- Two of these close a cable opening against dust. Leads must go in or out with plugs fitted.
- Datum: middle of the opening, a 750 × 44 mm slot in a steel web. Two 44 mm conduit holes at x = ±415, 5 mm above its middle line, must be covered too.
- M5 threads: x = 0, ±145, ±290, ±435, at 32 mm above and below the middle line. Steel bars clamp from 12 mm off the line outwards.
- Leads cross on the middle line, at x:
  - 12 mm: −423, −407, −110, 25, 90, 105
  - 7 mm: −70, 60, 145, 155, 190, 300
  - 6 mm: 170, 225, 250, 265
  - 5 mm: 200, 215, 240, 280, 290, 310, 320, 335, 350, 403, 411, 419, 427
- Indoors, 5 to 40 °C. 48 a year.

A closed grommet would mean threading 29 leads before their plugs go on. Splitting the seal along the leads' middle line lets each one be laid in from the side.

Each half is a strip of 890 × 39 mm, long and wide enough to cover the conduit holes as well as the slot. Half-round notches along one edge are cut 0.4 mm smaller than each lead, so the closed pair grips it. The narrowest rubber between two notches is 3.4 mm.

EPDM, 5 mm thick, is soft enough to close round the leads and ages well. The clamp bar leaves a free lip of 12 mm to do that. Seven 5.5 mm holes take the screws. Since all notches lie on the middle line, the same piece turned over makes the other half. Cutting from sheet needs no mould, which 48 a year would not repay.

The model, in build123d:

```python
"""Cable seal. One half of the split entry. The cables are laid in with their plugs on, and each is gripped between two notches."""

from build123d import *

CABLE_SEAL = (890, 39)
CABLE_SEAL_T = 5
CABLE_GRIP = 0.4
SEAL_SCREWS = [(145 * k, 32) for k in range(-3, 4)]
WAYS = {
    "plus": (12, [(775, -423, None)]),
    "minus": (12, [(775, -407, None)]),
    "data": (5, [(780, 403, None)]),
    "pilot": (5, [(850, 411, None)]),
    "door": (5, [(815, 419, 942), (795, 427, 948)]),
    "power": (12, [(805, -110, -130), (815, 25, -130), (845, 105, 125), (820, 90, 110)]),
    "encoder": (7, [(787, -70, -150), (800, 60, -150), (795, 155, 110), (860, 145, 100)]),
    "brake": (6, [(675, 170, -110), (695, 250, -100), (670, 265, 95), (685, 225, 90)]),
    "lamp": (5, [(681, 240, 30), (680, 280, -60), (675, 320, -60), (680, 335, 70)]),
    "scanner": (7, [(775, 190, -40), (775, 300, -30)]),
    "tape": (5, [(785, 290, -50), (775, 310, -50)]),
    "stop": (5, [(800, 215, 15), (785, 200, 45)]),
    "sounder": (5, [(675, 350, -70)]),
}
CLEAR = {3: 3.4, 4: 4.5, 5: 5.5, 6: 6.6, 8: 9, 10: 11, 12: 13.5, 14: 15.5, 16: 17.5}


def span(x0, x1, y0, y1, corner=0, mode=Mode.ADD):
    """A rectangle between two x and two y, in the open sketch."""
    with Locations(((x0 + x1) / 2, (y0 + y1) / 2)):
        if corner:
            RectangleRounded(abs(x1 - x0), abs(y1 - y0), corner, mode=mode)
        else:
            Rectangle(abs(x1 - x0), abs(y1 - y0), mode=mode)


def holes(places, d):
    """Round holes in the open sketch."""
    with Locations(*places):
        Circle(d / 2, mode=Mode.SUBTRACT)


length, width = CABLE_SEAL
with BuildPart() as seal:
    with BuildSketch():
        span(-length / 2, length / 2, 0, width)
        holes(SEAL_SCREWS, CLEAR[5])
        for d, ways in WAYS.values():
            holes([(x, 0) for level, x, lane in ways], d - CABLE_GRIP)
    extrude(amount=CABLE_SEAL_T)

result = seal.part
```
